The rear panel closes the body of a small walking robot and carries its whole tail; five are needed a year, for dry, dusty ground. Measured from the body's centre line (x to the right) and the axle's height, it stands between walls 84 mm apart, in grooves 1.5 deep and 4.3 wide that end at height 20.5, and on lugs that fill heights -17.5 to -14.5, reach 6.5 in from each wall and pass an M2 screw at x ±39. Four struts with 6.5 mm collars and M2.5 screws, at x ±28.7 and heights 15 and -9.5, bring in up to 1.4 N m from the tail; a servo passes through at x -24.85 to 0.65, heights -6 to 14, its cradle at x -18 to -7.35 down to -9.5, and beside the cradle a plug of 7.6 x 5.8.

The tail's 1.4 N m becomes 1.4 / 0.0245 = 57 N on each pair of struts, pulling at one height and pushing at the other, and the wall grooves take it on. A flat plate does this. I choose 4 mm PET: it fits the grooves, and an M2 thread tapped up into its lower edge keeps 1 mm of material on each side.

The laser cuts the outline and the window; the strut holes, 2.9 mm, are drilled. At 86.7 mm wide the panel enters each groove by 1.35. Its lower corners are notched to stand on the lugs, and the threads there are 8.5 deep.

The window is stepped. Under the servo it drops to -12, but only from x -18.6 to 1.35. The cradle takes the left part of that, and beside it, from x -7.35 on, 8.7 x 6 mm is left for the plug. Its left edge at -25.35 and the rounded corner leave about 2 mm beside the upper left strut hole, so that strut's collar is still fully supported. Corners are rounded to 1.2 mm.

CAD program (OpenSCAD, mm):

```openscad
// Rear panel. In the flat: x across the robot, y up.

$fn = 96;
eps = 0.01;

SLIP = 0.15;  // a side, between the panel's end and the bottom of its groove
M25_HOLE = 2.9;
BODY_W = 90;
BODY_TOP = 20.5;
BODY_BOTTOM = -17.5;
WALL = 3;
INSIDE = BODY_W / 2 - WALL;
PANEL_T = 4;
// the rear grooves take the tail's moment; two screws from below free a panel
PANEL_GROOVE = 1.5;
PANEL_THREAD = 2;
PANEL_THREAD_L = 8.5;
LUG_W = 6.5;
LUG_T = 3;
LUG_SCREW_Y = 39;
BODY_MID = (BODY_TOP + BODY_BOTTOM) / 2;
PITCH_Z = 4;
STRUTS = [for (z = [15, -9.5], y = [-28.7, 28.7]) [y, z]];  // from the axle
SERVO_W = 20;
SERVO_UP = 8;
SERVO_DOWN = 17.5;
HORN_FACE = 14.6;
CRADLE_RAIL = -18;
PLUG_WAY = 6;
TEAL_W = 14.5;
SERVO_Y = TEAL_W / 2 - HORN_FACE;  // plane of the pitch servo's ears

// A flat-bottomed hole from each point.
module hole(d, depth, turn, points) {
    for (p = points)
        translate(p) rotate(turn) translate([0, 0, -eps])
            cylinder(d = d, h = depth + eps);
}

// Its ends stand in the walls' grooves, its notched corners on their lugs.
module panel_outline() {
    difference() {
        translate([0, BODY_MID])
            square([2 * (INSIDE + PANEL_GROOVE - SLIP), BODY_TOP - BODY_BOTTOM], center = true);
        for (way = [-1, 1])
            translate([way * INSIDE, BODY_BOTTOM])
                square([2 * (LUG_W + 0.3), 2 * LUG_T], center = true);
    }
}

// Rounds the outer corners, then the inner ones.
module round_corners(r) {
    offset(r = -r) offset(delta = r)
        offset(r = r) offset(delta = -r)
            children();
}

PANEL_TAPS = [for (way = [-1, 1]) [way * LUG_SCREW_Y, BODY_BOTTOM + LUG_T, PANEL_T / 2]];  // in the panels' edges

left = SERVO_Y - SERVO_DOWN - 0.5;
right = SERVO_Y + SERVO_UP + 0.7;
top = PITCH_Z + SERVO_W / 2 + 0.6;
step = PITCH_Z - SERVO_W / 2 - 0.6;
low = PITCH_Z - SERVO_W / 2 - PLUG_WAY;

// for the pitch servo, its cradle, and the tail's lead with its plug
module window() {
    round_corners(1.2)
        polygon([
            [left, step], [CRADLE_RAIL - 0.6, step], [CRADLE_RAIL - 0.6, low],
            [right, low], [right, top], [left, top]
        ]);
}

module panel() {
    difference() {
        linear_extrude(PANEL_T) panel_outline();
        translate([0, 0, -eps]) linear_extrude(PANEL_T + 2 * eps) window();
        hole(M25_HOLE, PANEL_T + eps, [0, 0, 0], [for (s = STRUTS) [s[0], s[1], 0]]);
        hole(PANEL_THREAD, PANEL_THREAD_L, [-90, 0, 0], PANEL_TAPS);
    }
}

panel();
```
